A quadcopter's battery rides on the lid of its electronics bay, which also closes the frame. Coordinates are from the frame's middle, with the nose towards −y.

- Standoffs below, M3: (±18.5, −91.5), (±12.8, ±46.5) and (±12.3, 114.3).
- The four screws at positive y must lie nearly flush. The other four also hold a camera mount on top.
- Battery: 900 g, lying between the middle standoffs and pressing with 55 N at full throttle.
- Two upright plates, 2 mm thick, at x ±12, with tabs 6 mm long and 2.3 mm high at y −91.
- An aerial socket needing a 10 mm hole near the tail, with room for a cable tie.
- Propellers sweep 89 mm radius around (±112.5, ±96.5), just below this part; its edge must stay outside those circles.
- Low cost and mass; 50,000 a year.

The battery bends the plate over the 93 mm between the middle standoffs. Spread out, 55 N gives 55 × 93 / 8 = 640 N mm. Phenolic laminate 2.5 mm thick, with about 17 mm of material left across near midspan, carries that at about 35 MPa.

So the middle can be cut into a truss of triangular windows inside a waist about 35 mm wide. The plate widens around the middle and nose screws and towards the tail. At the nose the ears just surround the standoff screws, and their edges stay outside the propeller circles. The tail clears the rear pair by over 4 mm.

Everything is routed from one side. The four rear holes are countersunk to 6.3 mm, so their heads stand only about 0.2 mm proud. The tabs of the upright plates enter slots 7.8 × 2.2 mm and stay below the surface. Near the tail are the 10 mm hole and a tie slot on each side of it.

The model, in CadQuery:

```python
"""Top plate."""

import math

import cadquery as cq

NOSE_POST, MID_POST, TAIL_POST = (18.5, -91.5), (12.8, 46.5), (12.3, 114.3)
PLATE_T = 2.5
THIN_T = 2
M3_CLEAR = 3.2
SINK_D = 6.3
TOP_TAIL = [(0, 107, 3), (7.4, 111, 2), (8.4, 123.5, 1.5), (15.6, 119.5, 3), (19, 101.5, 4), (12.4, 91.5, 6)]
TOP_WAIST = [(15.6, 57.5, 4), (20.3, 52, 4), (20.3, 42, 4), (17.3, 37, 4), (17.3, 9, 10), (18.2, 4, 10), (18.2, -4, 10), (17.3, -9, 10)]
MID_EAR = [(20.3, -42.5, 3), (20.3, -51, 3)]
NOSE_EAR = [(22.4, -87.5, 5), (21.9, -96, 12), (18, -102.3, 9), (12.6, -104, 1), (9.6, -91.5, 9.5)]
TOP_NOSE = [*MID_EAR, (17.8, -54.5, 3), (17.3, -80, 5), *NOSE_EAR]
TOP_SHOULDER = (17.3, -37.5)
REAR_WINDOW = [(0, 87.3, 4), (5.3, 85, 2.5), (7.3, 56, 2), (0, 51.3, 3)]
TRUSS = [[(2.2, 47, 1), (11.8, 37.5, 1), (2.2, 23.5, 1)], [(11.8, 31.5, 1), (11.8, 7.5, 1), (3.3, 19, 1)],
         [(2.2, 15.5, 1), (12.8, 2.2, 1), (2.2, 2.2, 1)], [(2.2, -2.2, 1), (12.8, -2.2, 1), (2.2, -15.5, 1)],
         [(11.8, -7.5, 1), (11.8, -33, 1), (3.3, -19.5, 1)]]
DIAMOND = [(2.2, -25, 1), (11.8, -37.5, 1), (2.2, -47.5, 1)]
NOSE_SLOTS = [[(0, -51.5, 3), (12.5, -54, 1.5), (9, -60, 1.5)], [(0, -75.5, 2), (9, -70.5, 1.5), (9, -62.5, 1.5)]]  # under the camera mount
NOSE_WINDOW = [(7.3, -73.5, 1), (9.3, -76.5, 2), (8.7, -89, 1), (1.2, -85.5, 1), (1.2, -77.5, 1)]
NOSE_TIE_X, NOSE_TIE_YS, NOSE_TIE = 13, (-62, -69.5, -77), (5, 3)
TAIL_HOLE_Y, TAIL_HOLE_D, TAIL_TIE_X, TAIL_TIE = 97.8, 10, 7.9, (5, 2.4)
CAGE_X = 11
TAB_PLAY = 0.2
TAB_SLOT_L = 7.8
HIGH_TAB_Y = -91


def both(x, y):
    return [(x, y), (-x, y)]


MOUNT_HOLES = both(*NOSE_POST) + both(MID_POST[0], -MID_POST[1])
SUNK_HOLES = both(*MID_POST) + both(*TAIL_POST)


def flipped(corners):
    return [(-x, y, r) for x, y, r in reversed(corners)]


def about_y(half):
    """The whole outline of a half that is mirrored left to right."""
    return [c for c in half if c[0] or c[2]] + flipped([c for c in half if c[0]])


def profile(corners):
    """A closed outline with rounded corners."""
    points = [cq.Vector(x, y) for x, y, _ in corners]
    outline = cq.Workplane("XY")
    for i, (_, _, r) in enumerate(corners):
        corner = points[i]
        back = (points[i - 1] - corner).normalized()
        ahead = (points[(i + 1) % len(points)] - corner).normalized()
        half_angle = back.getAngle(ahead) / 2
        reach = r / math.tan(half_angle)
        start, end = corner + back * reach, corner + ahead * reach
        middle = corner + (back + ahead).normalized() * (r / math.sin(half_angle) - r)
        outline = outline.lineTo(start.x, start.y) if i else outline.moveTo(start.x, start.y)
        outline = outline.threePointArc((middle.x, middle.y), (end.x, end.y))
    return outline.close()


def pairs(*windows):
    return [side for corners in windows for side in (corners, flipped(corners))]


plate = profile(about_y([*TOP_TAIL, *TOP_WAIST, (*TOP_SHOULDER, 4), *TOP_NOSE])).extrude(PLATE_T)
for window in [about_y(half) for half in (REAR_WINDOW, *NOSE_SLOTS)] + pairs(*TRUSS, DIAMOND, NOSE_WINDOW):
    plate = plate.cut(profile(window).extrude(PLATE_T))

result = (
    plate.faces(">Z").workplane(origin=(0, 0, PLATE_T))
    .pushPoints(both(CAGE_X + THIN_T / 2, HIGH_TAB_Y))
    .slot2D(TAB_SLOT_L, THIN_T + TAB_PLAY, 90).cutThruAll()
    .pushPoints([(0, TAIL_HOLE_Y)]).hole(TAIL_HOLE_D)
    .pushPoints(both(TAIL_TIE_X, TAIL_HOLE_Y)).slot2D(*TAIL_TIE, 90).cutThruAll()
    .pushPoints([place for y in NOSE_TIE_YS for place in both(NOSE_TIE_X, y)])
    .slot2D(*NOSE_TIE).cutThruAll()
    .pushPoints(MOUNT_HOLES).hole(M3_CLEAR)
    .pushPoints(SUNK_HOLES).cskHole(M3_CLEAR, SINK_D, 90)
)
```
